- Closes the grease-filled gear room under a robot's wrist and holds the seal of the torch shaft. Origin on the rear gear's axis, on the housing's face; x forward.
- Housing face: x −47 to 130, y ±49, front corners rounded to about 32 mm.
- Threads M4 at (−37, ±38), (40, ±38) and (115, ±35); 4 mm locating pins at (40, ±27).
- Torch shaft: 60 mm across, at x 80; lip seal 60 × 72 × 6 mm, which must run true to it.
- The gears stay 3 mm inside the face.
- The gear room opens in the face as two overlapping 85 mm circles, round x 0 and x 80. The joint is bedded in liquid gasket.
- A torch holder turns with the shaft and starts 9 mm outside the face.
- Spatter and dust outside; 400 a year.

The seal sets the thickness. It is 6 mm wide and needs a shoulder to press against, so I leave 2 mm of metal behind it. That makes 8 mm, and the turning holder clears the cover by 1 mm.

At 8 mm a flat plate is stiff enough to seal between six screws, so no casting is needed. The blank is laser-cut from 6061, 174 × 96 mm, which keeps its edge about 1 to 2 mm inside the housing's.

The seal's 72 mm seat and both pin holes are then machined in one set-up. The pins therefore place the seal on the shaft's axis, whatever the clearance in the screw holes. Behind the seat a 63 mm hole lets the shaft through with 1.5 mm all round.

The screw heads sit in 8 mm counterbores, 4 mm deep, level with the surface. A small mark on the front edge shows the torch's zero position. The plate is tumbled and painted.

CAD program (CadQuery, mm):

```python
"""Wrist cover, drawn upside down: z = 0 lies on the housing's face, and z points outward, which is down on the robot."""

import cadquery as cq

TWIST_X = 80
LEAD_IN = 0.5
WRIST_DOWEL = (4, 12)
MARK_D = 3
CLEARANCE = {3: 3.4, 4: 4.5, 5: 5.5, 6: 6.6, 8: 9, 10: 11, 14: 15.5, 16: 18}
SEAL_SHAFT, SEAL_BORE, SEAL_WIDTH = 60, 72, 6
WRIST_BACK = -47
WRIST_HALF = 49
WRIST_COVER_T = 8
WRIST_FRONT = TWIST_X + 50
WRIST_FRONT_R = 32

SIDES = (1, -1)  # of the centre line, y = 0
WRIST_COVER_SCREWS = [(x, side * y) for x, y in ((-37, 38), (TWIST_X / 2, 38), (TWIST_X + 35, 35)) for side in SIDES]
WRIST_COVER_DOWELS = [(TWIST_X / 2, side * 27) for side in SIDES]
COVER_HALF = WRIST_HALF - 1
COVER_BACK, COVER_FRONT = WRIST_BACK + 1, WRIST_FRONT - 2

# outline
part = (
    cq.Workplane("XY")
    .center((COVER_BACK + COVER_FRONT) / 2, 0)
    .rect(COVER_FRONT - COVER_BACK, 2 * COVER_HALF)
    .extrude(WRIST_COVER_T)
    .edges("|Z and <X").fillet(10)
    .edges("|Z and >X").fillet(WRIST_FRONT_R - 1)
)

# seal, a seat of H7 with a lead-in, and the shaft's way
part = (
    part.faces(">Z").workplane(origin=(TWIST_X, 0, WRIST_COVER_T))
    .cboreHole(SEAL_SHAFT + 3, SEAL_BORE, SEAL_WIDTH)
    .faces(">Z").edges("%CIRCLE").edges(cq.selectors.RadiusNthSelector(-1))
    .chamfer(LEAD_IN)
)

# screws with their heads, and dowels
part = (
    part.faces(">Z").workplane(origin=(0, 0, WRIST_COVER_T))
    .pushPoints(WRIST_COVER_SCREWS)
    .cboreHole(CLEARANCE[4], 8, 4)
    .faces(">Z").workplane(origin=(0, 0, WRIST_COVER_T))
    .pushPoints(WRIST_COVER_DOWELS)
    .hole(WRIST_DOWEL[0])
)

# zero mark
part = (
    part.faces(">X").workplane(origin=(COVER_FRONT, 0, WRIST_COVER_T / 2))
    .hole(MARK_D, 1.5)
)

result = part
```
